The drum turns a hand dial's motion into the cutting height of a robotic mower. Heights are from the top of a fixed coaxial tube, a ring 86.8 to 90.9 mm across, on which the drum turns. Inside it a cup of glass-filled PP rises and falls by 40 mm without turning, up to +62 mm. The cup is 80 mm across, with a six-start right-hand outside thread: lead 42 mm, crest diameter 85 mm, teeth 2 mm wide at the crest and 4.9 mm at the root. Pick it up at +8 mm; it has a 50-degree gap on two opposite sides.

A cover lies above at +67.5 mm, with a 32 mm hole. The dial beyond it has a hexagon socket, 24.3 mm across flats, from +72 to +87.7 mm.

The cup's load weighs 10 N, or 50 N in a hard landing. Hand torque stays under 1 N m. 30,000 a year.

Acetal slides well on the PP cup and holds its size, so I mould the drum in it. A full inside thread would need an unscrewing core. Three lugs at 120 degrees do the job: that angle is exactly two thread pitches on a six-start thread. Each spans 50 degrees and overlaps the cup's teeth by 2.2 mm; with one in a gap, 50 N still presses with only about 0.3 MPa. Windows above the lugs let fingers of the mould form their upper sides.

The foot stands on the tube, and a short skirt laps 1.5 mm over its outside to centre the drum. A thrust ring on top stops 0.3 mm below the cover, so the drum can't lift. A hollow hexagon, 24 mm across flats, passes the hole and ends 2.7 mm short of the socket's floor. The wall is mostly 2.3 to 3 mm thick, with 24 ribs outside.

The model, in build123d:

```python
"""Height drum."""

import math
import multiprocessing
from build123d import *

WALL = 2.5
CORNER, ROOT = WALL / 2, WALL / 4  # radii inside the mouldings' corners, and at the roots of their ribs
WHEEL_R = 100
WHEEL_W = 36
CUT_HEIGHT = 30
CUT_LOW = 20
CUT_HIGH = 60
FACE_R, RIM_R, TREAD_R, LUGS = 81, 88.5, 93, 20
RIM_SPAN = (-14.5, 15)
TYRE_HOOK = (2.5, 7)
CUP_R, CUP_LENGTH, CUP_OVER_CUT, KEY_SPAN, KEY_W, CABLE_U, PLUG_WINDOW = 40, 130, 26, (8, 64), 4, 63.5, (13, 15)
LEAD, STARTS, TOOTH, FIRST_TOOTH, TEETH = 42, 6, (2.5, 2, 4.9), 77.5, 7  # tooth: depth, crest, root
TUBE_TOP = 154
TUBE_R = 43
DRUM_TOP, LUG_Z, LUG_SPAN, DRUM_HEX = 219.5, 162, 50, 24
CUTTER_SCREW_R = 19
DIAL_FLOOR = 224
DIAL_Z = 226
DIAL_R = 47.5
DIAL_TOP = 244
DIAL_SWEEP, DIAL_AT = (CUT_HIGH - CUT_LOW) / LEAD * 360, (CUT_HEIGHT - CUT_LOW) / LEAD * 360
DIAL_STOP = (360 - DIAL_SWEEP) / 2  # width of the dial's tab and of its stop, degrees
POINTER = 180 - DIAL_STOP - DIAL_AT
HATCH_X = (133.7, 142.3)
HATCH_HALF = (58, 39)
HATCH_HINGE = (138.8, -64)
HATCH_KNUCKLE = 13
HATCH_WALL = 2.4
HATCH_RIB, HATCH_RIBS, HATCH_RIB_PITCH = 1.8, (7, 3), (9, 28)  # ribs along and across the hatch keep it flat on its seal
HATCH_PAD = (50, 20, 8)
HATCH_PAD_Z = -14
PAD_LAND = 0.4


def tan(degrees):
    return math.tan(math.radians(degrees))


def polar(r, degrees):
    return r * math.cos(math.radians(degrees)), r * math.sin(math.radians(degrees))


def cut(*tools):
    add(list(tools), mode=Mode.SUBTRACT)


def along_y(x=0, z=0, side=1):
    """A place whose own z runs outward on that side, and whose own x along +x."""
    return Plane((x, 0, z), x_dir=(1, 0, 0), z_dir=(0, side, 0)).location


def rod(d, z0, z1, at=(0, 0), draft=0):
    """A round of diameter d at z0 that narrows toward z1 by the draft."""
    base, h = Plane((*at, z0), z_dir=(0, 0, z1 - z0)), abs(z1 - z0)
    return Solid.make_cone(d / 2, d / 2 - h * tan(draft), h, base) if draft else Solid.make_cylinder(d / 2, h, base)


def slab(x0, x1, y0, y1, z0, z1, r=0, draft=0):
    """A block with these sizes and corner radius at z0, that narrows toward z1 by the draft."""
    with BuildPart() as block:
        for z, less in ((z0, 0), (z1, abs(z1 - z0) * tan(draft))):
            with BuildSketch(Plane.XY.offset(z)), Locations(((x0 + x1) / 2, (y0 + y1) / 2)):
                w, h = abs(x1 - x0) - 2 * less, abs(y1 - y0) - 2 * less
                RectangleRounded(w, h, max(r - less, 0.3)) if r else Rectangle(w, h)
        loft(ruled=True)
    return block.part.solid()


def flat(points, z=0):
    return Wire.make_polygon([(x, y, z) for x, y in points])


def moved_in(points, by):
    """An open line moved to its left by a distance."""
    ways = [(Vector(*b) - Vector(*a)).normalized() for a, b in zip(points, points[1:])]
    lefts = [Vector(-w.Y, w.X) for w in (ways[0], *ways, ways[-1])]
    shifts = [(a + b) * (by / (1 + a.dot(b))) for a, b in zip(lefts, lefts[1:])]
    return [(x + s.X, y + s.Y) for (x, y), s in zip(points, shifts)]


def prism(points, z0, z1, draft=0):
    """A polygon (anticlockwise) at z0 that narrows toward z1 by the draft."""
    top = moved_in([points[-1], *points, points[0]], abs(z1 - z0) * tan(draft))[1:-1]
    return Solid.make_loft([flat(points, z0), flat(top, z1)], ruled=True)


def hexagon(across, z0, z1, draft=0, r=0):
    body = prism([polar(across / math.sqrt(3), 60 * k) for k in range(6)], z0, z1, draft)
    return body.fillet(r, [edge for edge in body.edges() if abs((edge % 0).Z) > 0.5]) if r else body


def turned(profile, r=0):
    """A profile of (radius, z) points revolved about z, with a rounding radius as a third item where a corner is round."""
    with BuildPart() as body:
        with BuildSketch(Plane.XZ) as section:
            with BuildLine():
                Polyline([p[:2] for p in profile], close=True)
            make_face()
            for x, z, radius in (p for p in profile if len(p) > 2):
                fillet(section.vertices().sort_by_distance((x, z, 0))[0], radius)
        revolve(axis=Axis.Z)
    return body.part.solid()


def across(points, y0, y1):
    """A side profile of (x, z) points, with a radius as a third item where a corner is round, drawn from y0 to y1."""
    with BuildPart() as body:
        with BuildSketch(Plane.XZ.offset(-y0)) as section:
            with BuildLine():
                Polyline([p[:2] for p in points], close=True)
            make_face()
            for x, z, radius in (p for p in points if len(p) > 2):
                fillet(section.vertices().sort_by_distance((x, z, 0))[0], radius)
        extrude(amount=y1 - y0, dir=(0, 1, 0))
    return body.part.solid()


def rounded(body, r, *ends):
    """A body with the edges of its ends rounded: 0 is its lowest face, -1 its highest."""
    faces = body.faces().sort_by(Axis.Z)
    return body.fillet(r, [edge for end in ends for edge in faces[end].edges()])


def rib(half, root, tip, y0, y1, draft=0.6):
    """A rib along y that stands on a wall at z = root, with round roots."""
    way, narrow = math.copysign(1, tip - root), half - abs(tip - root) * tan(draft)
    side = [(half + 1, root - way), (half + 1, root), (half, root, ROOT), (narrow, tip)]
    return across(side + [(-x, *rest) for x, *rest in side[::-1]], y0, y1)


def seams(part):
    """The edges along which the last feature of a part meets what was there before."""
    return part.edges(Select.NEW)


def spread(a, b, count):
    return [a + (b - a) * k / (count - 1) for k in range(count)]


def curve(points):
    return Edge.make_spline([Vector(*p) for p in points], parameters=list(range(len(points))))


def band(rails):
    """A solid whose sides are ruled from each rail (a list of points) to the next, with flat ends."""
    lines = [curve(rail) for rail in rails]
    sides = [Face.make_surface_from_curves(a, b) for a, b in zip(lines, [*lines[1:], lines[0]])]
    ends = [Face(Wire.make_polygon([rail[k] for rail in rails])) for k in (0, -1)]
    return Solid(Shell([*sides, *ends])).fix()


def make_tyre():
    """Its outer lip and six hooks on the inner side grip the rim between them, and six keys drive it."""
    half, bore, (inner, outer) = WHEEL_W / 2, 0.98 * RIM_R, RIM_SPAN  # stretched 2 % onto the rim
    with BuildPart() as tyre:
        add(turned([(bore, -half + 1), (TREAD_R - 0.5, -half + 1), (TREAD_R, 0), (TREAD_R - 0.5, half, 1.5), (FACE_R + 0.5, half), (FACE_R + 0.5, outer), (bore, outer)]))
        for side, turn in ((1, 0), (-1, 180 / LUGS)):
            with PolarLocations(0, LUGS, turn):
                add(prism([(TREAD_R - 2, -4), (WHEEL_R, -2.4), (WHEEL_R, 2.4), (TREAD_R - 2, 4)], 0, side * (half - 1.5), 2))
        with PolarLocations(0, 2 * LUGS):  # ribs on the side wall
            add(slab(FACE_R + 2.5, TREAD_R - 2.5, -2, 2, half, half + 0.8, 0, 15))
        with PolarLocations(0, 6):
            add(slab(RIM_R - 3, RIM_R + 1, -2.9, 2.9, 5.2, 16))
        reach, width = TYRE_HOOK
        with PolarLocations(0, 6, 30):
            add(across([(bore - reach, inner), (bore - reach, inner - 1.2), (bore - 0.5, -half + 1), (bore + 2, -half + 1), (bore + 2, inner)], -width / 2, width / 2))
    return tyre.part


def sector(r0, r1, degrees, z0, z1, middle=0):
    return Rot(0, 0, middle - degrees / 2) * Solid.revolve(Face(Wire.make_polygon([(r0, 0, z0), (r1, 0, z0), (r1, 0, z1), (r0, 0, z1)])), degrees, Axis.Z)


def dial_form(depth):
    spoke = slab(10 + depth, DIAL_R - 1 - depth, -10.5 + depth, 10.5 - depth, DIAL_Z + 1 - depth, DIAL_TOP - 1.5 - depth, 4.5 if depth else 3, 10)
    with BuildPart() as form:
        add(rod(46 - 2.4 * depth, DIAL_Z + 3 - depth, DIAL_TOP - 4 - depth, draft=33))  # collar of the hub
        with PolarLocations(0, 3):
            add(rounded(spoke, CORNER, -1) if depth else spoke)
        add(rod(2 * DIAL_R - 3 * depth, DIAL_Z - depth, DIAL_Z + 4 - depth, draft=1))
        if not depth:
            fillet(seams(form), CORNER)
    return form.part


def make_dial():
    with BuildPart() as dial:
        add(dial_form(0))
        add(rod(2 * DIAL_R + 6, DIAL_Z, DIAL_Z + 2))
        add(sector(DIAL_R, DIAL_R + 7, DIAL_STOP, DIAL_Z, DIAL_Z + 2))
        add(turned([(0, DIAL_Z), (16, DIAL_Z), (15.7, DIAL_TOP, 1.5), (0, DIAL_TOP)]))
        cut(dial_form(2.3) - hexagon(DRUM_HEX + 5, DIAL_TOP, DIAL_Z - 3, 0.6))
        cut(rounded(hexagon(DRUM_HEX + 0.3, DIAL_Z, DIAL_TOP - 2.3, 0.5, 2), CORNER, -1))
        cut(prism([(29, -3.5), (37, 0), (29, 3.5)], DIAL_TOP - 1.9, DIAL_TOP))  # pointer
    return dial.part


def hatch_pin_hole(d):
    return Plane((HATCH_HINGE[1], 0, HATCH_HINGE[0]), z_dir=(0, 1, 0)) * rod(d, -20, 20)


def knuckle(y0, y1, root, reach):
    """A lug round the hatch's pin, joined to a face at root."""
    z, x = HATCH_HINGE
    return across([(x - 3.6, root), (x + reach, root), (x + reach, z + 3.2, 0.5), (x - 3.4, z + 3.2, 3)], y0 - 1, y1 + 1) & slab(x - 9, x + 20, y0, y1, root, z + 4, 0, 0.6)


def make_hatch():
    (z0, z1), (w, h) = HATCH_X, HATCH_HALF
    with BuildPart() as hatch:
        add(slab(-w, w, -h, h, z0, z1, 6, 2))
        cut(rounded(slab(-w + 2.6, w - 2.6, -h + 2.6, h - 2.6, z0 + HATCH_WALL, z1, 3.5, -2), CORNER, 0))
        for turn, reach, count, pitch in zip((90, 0), (w - 1, h - 1), HATCH_RIBS, HATCH_RIB_PITCH):
            web = rib(HATCH_RIB / 2, z0 + HATCH_WALL, z1, -reach, reach)
            with Locations(Rot(0, 0, turn)), GridLocations(pitch, 0, count, 1):
                add(web)
        add(Pos(0, HATCH_PAD_Z) * slab(-HATCH_PAD[0] / 2 - 1, HATCH_PAD[0] / 2 + 1, -HATCH_PAD[1] / 2 - 1, HATCH_PAD[1] / 2 + 1, z0, z0 - PAD_LAND, 4, 20))  # land for the pad
        for side in (-1, 1):
            add(knuckle(*sorted((side * (HATCH_KNUCKLE - 5), side * HATCH_KNUCKLE)), z0, 7.5) & slab(-80, 0, -20, 20, z0, z1))
        cut(hatch_pin_hole(3.25))
    return hatch.part


def helical(section, a0, a1):
    """A section of (radius, z) points, carried from one angle to the other on the height thread's right-hand helix; z holds midway."""
    return band([[(*polar(r, a), z + LEAD * (a - (a0 + a1) / 2) / 360) for a in spread(a0, a1, 13)] for r, z in section])


def tooth(root_r, way, z):
    """The thread's section, sunk 1 into the wall at root_r; way: 1 outward, -1 inward."""
    depth, crest, root = TOOTH
    sunk = root / 2 + (root - crest) / 2 / depth
    return [(root_r - way, z - sunk), (root_r + way * depth, z - crest / 2), (root_r + way * depth, z + crest / 2), (root_r - way, z + sunk)]


def plug_window(grow=0):
    """The motor's plugs pass it."""
    w, h = (size / 2 + grow for size in PLUG_WINDOW)
    return along_y(0, CABLE_U) * slab(-w, w, -h, h, 30, 45, 2)


def make_motor_cup():
    with BuildPart() as cup:
        add(turned([(12.6, 0), (CUP_R, 0, 1), (CUP_R, CUP_LENGTH), (CUP_R - 2, CUP_LENGTH), (CUP_R - 3.1, 3, 1.5), (12.6, 3)]))
        # six starts, left open at the mould's parting
        turn = helical(tooth(CUP_R, 1, FIRST_TOOTH), 10, 170) & along_y() * slab(-37.3, 37.3, -150, 0, 10, 50, 0, 1)
        with PolarLocations(0, 2), Locations(*((0, 0, k * LEAD / STARTS) for k in range(TEETH))):
            add(turn)
        split(bisect_by=Plane.XY.offset(CUP_LENGTH), keep=Keep.BOTTOM)
        with PolarLocations(0, 2):
            add(slab(CUP_R - 1, TUBE_R - 0.5, -KEY_W / 2, KEY_W / 2, *KEY_SPAN))
        cut(plug_window())
        with PolarLocations(CUTTER_SCREW_R, 4, 45):
            Hole(2.25)
    return cup.part


def lug_angle():
    """Where a lug of the drum stands when the cup's thread hangs on it at the height that is set."""
    pitch, gap = LEAD / STARTS, (TOOTH[1] + TOOTH[2]) / 2 - 0.1
    return 90 + (LUG_Z + gap - CUT_HEIGHT - CUP_OVER_CUT - FIRST_TOOTH) % pitch * 360 / LEAD


def lug_window():
    """The room above a lug of the drum, through which the mould reaches it."""
    section = [(30, 0, LUG_Z - 3), (TUBE_R + 0.25, 0, LUG_Z - 3), (TUBE_R + 1, 0, DRUM_TOP + 1), (29, 0, DRUM_TOP + 1)]
    wedge = prism([(0, 0), polar(60, -LUG_SPAN / 2 - 1), polar(60, LUG_SPAN / 2 + 1)], LUG_Z - 4, DRUM_TOP + 2, -3)
    return Rot(0, 0, -45) * Solid.revolve(Face(Wire.make_polygon(section)), 90, Axis.Z) & wedge


def make_height_drum():
    """The top of the fixed tube is at z = 154, with z upward; own x lies under the dial's pointer."""
    r, ceiling = TUBE_R + 0.3, DRUM_TOP - WALL
    with BuildPart() as drum:
        add(turned([(r, TUBE_TOP), (r + 2.5, TUBE_TOP), (r + 2.6, TUBE_TOP - 1.5), (r + 4.6, TUBE_TOP - 1.5), (r + 4.4, TUBE_TOP + 1.5), (r + 2.9, TUBE_TOP + 3), (r + 2.1, DRUM_TOP, 1),
                    (0, DRUM_TOP), (0, ceiling), (r - 0.65, ceiling, CORNER)]))
        with PolarLocations(0, 24):
            add(slab(r + 1.2, r + 4.2, -1, 1, TUBE_TOP + 1, DRUM_TOP - 8, 0, 0.5))
        add(rounded(hexagon(DRUM_HEX, DRUM_TOP - 1, DIAL_TOP - 5, 0.5, 2), 1, -1))
        fillet(seams(drum), CORNER)
        add(rod(40, DRUM_TOP - 1, DIAL_FLOOR - WALL - 0.3) - rod(36.4, DRUM_TOP - 1, DIAL_FLOOR))  # thrust ring under the cover
        cut(rounded(hexagon(DRUM_HEX - 4.6, ceiling, DIAL_TOP - 7.3, 0.5, 2), CORNER, -1))
        with PolarLocations(0, 3, lug_angle() - POINTER):  # three lugs
            cut(lug_window())
            add(helical(tooth(r - 0.5, -1, LUG_Z), -LUG_SPAN / 2, LUG_SPAN / 2))
    return drum.part


def begun(make):
    """Starts a large piece on a processor of its own, where the system can; what it returns gives the piece."""
    if "fork" not in multiprocessing.get_all_start_methods() or multiprocessing.current_process().daemon:
        return make
    inlet, outlet = multiprocessing.Pipe(duplex=False)
    multiprocessing.get_context("fork").Process(target=lambda: outlet.send(make()), daemon=True).start()
    outlet.close()
    return inlet.recv


make_motor_cup, make_height_drum, make_dial, make_tyre, make_hatch = map(begun, (make_motor_cup, make_height_drum, make_dial, make_tyre, make_hatch))

result = make_height_drum()
```
